- Leads pellets from a hopper's throat down onto a metering auger in a feeding robot.
- Origin on the auger's axis, midway along the throat; x across, y along the auger, z up.
- Auger flight: 50 diameter, turning at up to 60 rpm.
- Throat: 140 (x) × 80 (y), in the underside of a plate at z 72. M6 screws go up through that plate at x ±98, y ±24.
- End plates of stainless steel close it at y −40 and 40, and carry the auger's motor and outlet. The joints must be tight and free of ledges.
- The motor lies alongside, from x 71 outward, between z −29 and 29.
- Feed pellets 8 thick and 20 long; damp dust; it is brushed out by hand.
- Ten a year.

Pellets must slide down by themselves and leave no dead corner beside the auger. So the walls stand at 60 degrees and run without a ledge into a round bottom of 28 mm radius, centred on the auger. That leaves 3 mm under the flight, enough for what welding pulls out of line.

The walls reach the plate 148 mm apart, just wider than the throat, so no edge catches feed. There they turn outward into flanges that end at x ±112 and take the four screws. The motor stays clear of the wall by at least 17 mm.

One 2 mm sheet of 304, laser cut and bent, makes walls, bottom and flanges. It bears feed and damp without paint that could flake into the trough, and welds to the end plates. The welded meter is passivated afterwards. It is 80 mm long, the same as the throat.

The part in build123d (millimetres):

```python
"""Trough."""

import math
from build123d import *

def cos(degrees):
    return math.cos(math.radians(degrees))


def tan(degrees):
    return math.tan(math.radians(degrees))


def corners(a, b, about=(0, 0)):
    """The four corners of a rectangle of half sizes a and b."""
    return [(about[0] + i * a, about[1] + j * b) for i in (-1, 1) for j in (-1, 1)]


CLEAR = {3: 3.4, 4: 4.5, 5: 5.5, 6: 6.6, 8: 9}  # ISO 273 medium
FRAME_TOP = 830
THROAT = (70, 40)
TROUGH_HOLES = corners(98, 24)
AUGER_Z = 758
METER_BORE, METER_T, TROUGH_ANGLE = 56, 2, 60  # 3 all round the flight, for the weldment's tolerances
ADD = Mode.ADD
CUT = Mode.SUBTRACT
CENTRE = [(0, 0)]


def across(axis, at):
    """The sketch plane square to an axis: (y, z) across X, (x, z) across Y, (x, y) across Z."""
    return {"X": Plane.YZ.offset(at), "Y": Plane.XZ.offset(-at), "Z": Plane.XY.offset(at)}[axis]


def point(axis, spot, at):
    return across(axis, at).from_local_coords(tuple(spot))


def push(sketch, axis, span, mode=ADD):
    extrude(sketch.sketch, amount=span[1] - span[0], dir=point(axis, (0, 0), 1), mode=mode)


def rod(d, span, spots=CENTRE, axis="Z", mode=ADD):
    with BuildSketch(across(axis, span[0])) as sketch, Locations(*spots):
        Circle(d / 2)
    push(sketch, axis, span, mode)


def holes(d, span, spots=CENTRE, axis="Z"):
    rod(d, span, spots, axis, CUT)


def outline(points):
    """A polygon whose points are (u, v), or (u, v, radius) where the corner is round."""
    with BuildSketch() as sketch:
        Polygon(*(p[:2] for p in points), align=None)
        for u, v, radius in (p for p in points if len(p) == 3):
            fillet(sketch.vertices().sort_by_distance((u, v, 0))[0], radius)
    return sketch.sketch


def prism(points, span, axis="Z", mode=ADD):
    extrude(across(axis, span[0]) * outline(points), amount=span[1] - span[0], dir=point(axis, (0, 0), 1), mode=mode)


def folded(line, t, r, span, axis):
    """Bent sheet: line is one face, the metal lies to its left, r is the inner radius or one for each bend."""
    points = [Vector(p) for p in line]
    ways = [(b - a).normalized() for a, b in zip(points, points[1:])]
    lefts = [Vector(-w.Y, w.X) for w in ways]
    near, far = [line[0]], [tuple(points[0] + lefts[0] * t)[:2]]
    for k, p in enumerate(points[1:-1]):
        inner = r[k] if isinstance(r, tuple) else r
        leftward = ways[k].cross(ways[k + 1]).Z > 0
        q = p + (lefts[k] + lefts[k + 1]) * (t / (1 + lefts[k].dot(lefts[k + 1])))
        near.append((p.X, p.Y, inner + t * leftward))
        far.append((q.X, q.Y, inner + t * (not leftward)))
    prism([*near, line[-1], tuple(points[-1] + lefts[-1] * t)[:2], *far[::-1]], span, axis)


METER_TOP = FRAME_TOP - AUGER_Z

apex = -METER_BORE / 2 / cos(TROUGH_ANGLE)
lip = (METER_TOP - apex) / tan(TROUGH_ANGLE)
with BuildPart() as trough:
    folded([(112, METER_TOP), (lip, METER_TOP), (0, apex), (-lip, METER_TOP), (-112, METER_TOP)], METER_T, (METER_T, METER_BORE / 2, METER_T), (-THROAT[1], THROAT[1]), "Y")
    holes(CLEAR[6], (METER_TOP - METER_T, METER_TOP), TROUGH_HOLES)

result = trough.part
```
